This jaw of a small parallel gripper carries the user's finger and slides 7 mm toward −y to open. Datum: centre of the housing's top face, jaw closed, z up; sizes in mm.

- Rails on both sides: lips from x ±5.7 to ±7.5, between z 2.5 and 5.8, ending at y ±27. Below the lips the slot is 15 wide.
- Driving rib: 3.17 wide, 8.7 long, at 45°, top at z 1.5. It stays at y −9.5 and moves from x −3.5 to 3.5 as the jaw opens.
- A second jaw works beyond y 0.
- A fixed cover spans y ±3.75, with its underside at z 8.7 and 15.6 between its legs.
- Finger: 5 h8 tongue along y, 4 h8 key across at one of two M3 screws, 7 apart.
- Up to 128 N along y, either way, 40 above the jaw's top.
- Greased, indoors. 1,000 a year.

Tipping sets the shape. A force of 128 N acts 47.8 mm above the rib, so the jaw presses on the lips with about 307 N at each end. Length is the cure: 21.2 mm, which stops 0.3 mm short of y 0. Open, 19.7 mm of it is still between the rails.

The section is an H on its side. Head and foot are 14.94 mm wide and embrace the lips with 0.03 mm of play; the neck is 10.8 mm. The top is at 8.4 mm, 0.3 under the cover.

The foot's slanted groove is 3.2 mm wide and leaves 0.77 mm of the foot's thickness above it. At one inner corner this thin part lies under a lip, so it needs a proof load.

A channel and a cross slot, each 1 mm deep, take the finger's tongue and key, so the screws only clamp. Sliding on hard lips and a hard rib calls for 16MnCr5: milled, case-hardened, ground and nickel plated.

The model, in CadQuery:

```python
"""Front jaw. Origin under its middle, level with the body's top; the outer end is at -y."""

import math
import cadquery as cq

STROKE = 7  # of each jaw
RAMP = 45  # angle of the ribs to the piston's travel
RAMP_RATIO = math.tan(math.radians(RAMP))
TRAVEL = round(STROKE / RAMP_RATIO, 2)  # of the piston
PITCH = {2: 0.4, 3: 0.5, 4: 0.7, 5: 0.8}  # ISO metric coarse
DRILL_POINT = 140
RUN_OUT = 2  # pitches of drilled hole under a blind thread
THREAD_MOUTH = 0.15  # countersink beyond a thread's major diameter
BODY_L = 43
GUIDE_T = 5.8
SLOT_W, SLOT_H = 15, 2.5  # the way of the jaws' feet, under the lips
FOOT_LIFT = 0.1  # the foot runs clear of the body
JAW_PLAY = 0.03  # under the lips, on each side of the foot, on the ribs and for a finger
JAW_H = 8.4
JAW_L = 21.2  # the closed jaws keep a small gap under the bridge
JAW_W, FOOT_H = SLOT_W - 2 * JAW_PLAY, SLOT_H - JAW_PLAY
JAW_Y = (BODY_L - JAW_L) / 2  # closed, its outer end is level with the body's
NECK_W, HEAD_Z, NECK_R, JAW_EDGE = 10.8, GUIDE_T, 0.5, 0.3
TONGUE_W, KEY_W = 5, 4  # of a finger, h8
CHANNEL_W, KEYWAY_W, CHANNEL_DEPTH = TONGUE_W + JAW_PLAY, KEY_W + JAW_PLAY, 1
PAD_L = 8  # of the outer pads
KEYWAY_Y = PAD_L + KEY_W / 2 - JAW_L / 2
FINGER_M, FINGER_PITCH = 3, 7
FINGER_DEPTH = 3.8
GROOVE_W, GROOVE_DEPTH, GROOVE_R = 3.2, 1.7, 0.5  # slanted drive groove
RIB_Y = 9.5
PLATE_X = -TRAVEL / 2
GROOVE_Y = JAW_Y - RIB_Y - PLATE_X * RAMP_RATIO  # where the drive groove crosses the jaw's middle
SIDES = (-1, 1)


def point_length(d):
    """Length of a drill's point."""
    return d / 2 / math.tan(math.radians(DRILL_POINT / 2))


def drilled_depth(m, depth):
    """Full-diameter depth of the tap drill under a blind thread."""
    return depth + RUN_OUT * PITCH[m]


def blind_hole(d, depth, mouth, drill_d, drill_depth):
    """A countersunk hole down from z = 0, tapped or reamed to depth, with the drilled hole under it."""
    tip = drill_depth + point_length(drill_d)
    return (
        cq.Workplane("XZ")
        .polyline([(0, 0), (0, -tip), (drill_d / 2, -drill_depth), (drill_d / 2, -depth), (d / 2, -depth), (d / 2, -mouth), (d / 2 + mouth, 0)])
        .close()
        .revolve(360, (0, 0), (0, 1))
    )


def tapped_hole(m, depth):
    return blind_hole(m, depth, THREAD_MOUTH, m - PITCH[m], drilled_depth(m, depth))


finger_thread = tapped_hole(FINGER_M, FINGER_DEPTH)
neck_sides = (
    cq.Workplane("XZ")
    .pushPoints([(side * (NECK_W + JAW_W) / 2, (FOOT_H + HEAD_Z) / 2) for side in SIDES])
    .rect(JAW_W, HEAD_Z - FOOT_H)
    .extrude(JAW_L, both=True)
    .edges("|Y")
    .fillet(NECK_R)
)
jaw = (
    cq.Workplane("XY", origin=(0, 0, FOOT_LIFT))
    .box(JAW_W, JAW_L, JAW_H - FOOT_LIFT, centered=(True, True, False))
    .cut(neck_sides)
    .edges("|Y")
    .filter(lambda e: abs(e.Center().x) > JAW_W / 2 - JAW_EDGE and e.Center().z < JAW_H - JAW_EDGE)
    .chamfer(JAW_EDGE)
)

# channel and keyway for the finger
channel_floor = cq.Workplane("XY", origin=(0, 0, JAW_H - CHANNEL_DEPTH))
jaw = jaw.cut(channel_floor.rect(CHANNEL_W, JAW_L).extrude(CHANNEL_DEPTH))
jaw = jaw.cut(channel_floor.center(0, KEYWAY_Y).rect(JAW_W, KEYWAY_W).extrude(CHANNEL_DEPTH))
for y in (KEYWAY_Y, KEYWAY_Y - FINGER_PITCH):
    jaw = jaw.cut(finger_thread.translate((0, y, JAW_H - CHANNEL_DEPTH)))

# drive groove
groove = (
    cq.Workplane(cq.Plane(origin=(0, GROOVE_Y, 0), xDir=(-RAMP_RATIO, 1, 0), normal=(1, RAMP_RATIO, 0)))
    .placeSketch(cq.Sketch().rect(GROOVE_W, 2 * GROOVE_DEPTH).vertices().fillet(GROOVE_R))
    .extrude(JAW_L, both=True)
)
result = jaw.cut(groove)
```
